Needed: a support for the tee where the water hose of a washing robot reaches its brush head.

- It fixes to the upper face of a 25 mm square aluminium tube with 3 mm walls. That face rises 40° towards the rear. The datum is a point on its centre line; M3 threads can be put beside it.
- The tee lies on its flat back, which faces down. That back is level and 20.5 mm above the datum. The tee's run is parallel to the beam, 24.5 mm behind the datum and 30.5 mm above it.
- Two M4 holes go down through the tee, 38.5 mm behind the datum and 14 mm to either side. Their nuts must be reached from below.
- Room sideways from the datum: 21 mm on one side, 31 mm on the other.
- The hose pulls to the rear with 34 N at the tee's axis.
- Wet all day; 300 a year.

A sloping seat and a level shelf are 40° apart, so one bend joins them. The part is a 2 mm strip of 304 stainless, cut by laser: no weld, no coat.

It lies on the beam's upper face, follows the slope past the rear edge, and levels out so that the top of the shelf is at the tee's back. The shelf overhangs the beam, which leaves its underside open for the M4 nuts.

At 40 mm width the strip keeps metal outside the tee's holes, 28 mm apart, and stays inside the 21 mm on its tighter side. Two M3 screws, 20 mm apart, hold it to the tube's wall.

The hose's 34 N acts 30.5 mm above the screws: 1,040 N mm on 33.2 × 2 mm, less than 50 MPa. That is far below yield, so it needs no rib.

CAD program (CadQuery, mm):

```python
"""Feed bracket. y points to the rear and z up, from the robot's origin; x is from the bracket's middle, which sits at x = 33 on the robot.
The brief's datum lies at (0, -454.5, 129.5)."""

from math import cos, radians, sin, tan
import cadquery as cq

LR = (1, -1)
CLEAR = {3: 3.4, 4: 4.5, 5: 5.5, 6: 6.6, 8: 9, 12: 12.5}
BRUSH_Y = -512
BRUSH_D = 130
SLOPE = 40
BRUSH_Z = BRUSH_D / 2
BEAM = 25
BEAM_FRONT = 73
BEAM_U = BEAM_FRONT + BEAM / 2
FITTING_D = 20
TEE_HOLE = 14
FEED_TEE = (33, -430, 160)
BRACKET_W, BRACKET_T, BRACKET_SCREW_HALF = 40, 2, 10
N = (0, -sin(radians(SLOPE)), cos(radians(SLOPE)))


def polar(r, angle, centre=(0, 0)):
    return centre[0] + r * cos(radians(angle)), centre[1] + r * sin(radians(angle))


def head_yz(u, n):
    """A point of the head, as (y, z) of the robot."""
    return polar(n, SLOPE + 90, polar(u, SLOPE, (BRUSH_Y, BRUSH_Z)))


shelf, foot = FEED_TEE[2] - FITTING_D / 2 - BRACKET_T, head_yz(BEAM_U - 8, BEAM / 2)
knee = (foot[0] + (shelf - foot[1]) / tan(radians(SLOPE)), shelf)
outer_knee = (knee[0] - BRACKET_T * tan(radians(SLOPE / 2)), shelf + BRACKET_T)
shelf_end = FEED_TEE[1] + TEE_HOLE + 7

bracket = (
    cq.Workplane("YZ")
    .polyline([
        foot,
        knee,
        (shelf_end, shelf),
        (shelf_end, shelf + BRACKET_T),
        outer_knee,
        head_yz(BEAM_U - 8, BEAM / 2 + BRACKET_T),
    ])
    .close()
    .extrude(BRACKET_W / 2, both=True)
)
# the bend, inside and outside
for corner, radius in ((knee, BRACKET_T), (outer_knee, 2 * BRACKET_T)):
    bracket = bracket.edges("|X").edges(cq.selectors.NearestToPointSelector((0, *corner))).fillet(radius)

beam_screws = (
    cq.Workplane(cq.Plane(origin=(0, *head_yz(BEAM_U, BEAM / 2)), xDir=(1, 0, 0), normal=N))
    .workplane(offset=-BRACKET_T)
    .pushPoints([(k * BRACKET_SCREW_HALF, 0) for k in LR])
    .circle(CLEAR[3] / 2)
    .extrude(3 * BRACKET_T)
)
tee_screws = (
    cq.Workplane("XY", origin=(0, FEED_TEE[1] + TEE_HOLE, shelf - BRACKET_T))
    .pushPoints([(k * TEE_HOLE, 0) for k in LR])
    .circle(CLEAR[4] / 2)
    .extrude(3 * BRACKET_T)
)

result = bracket.cut(beam_screws).cut(tee_screws)
```
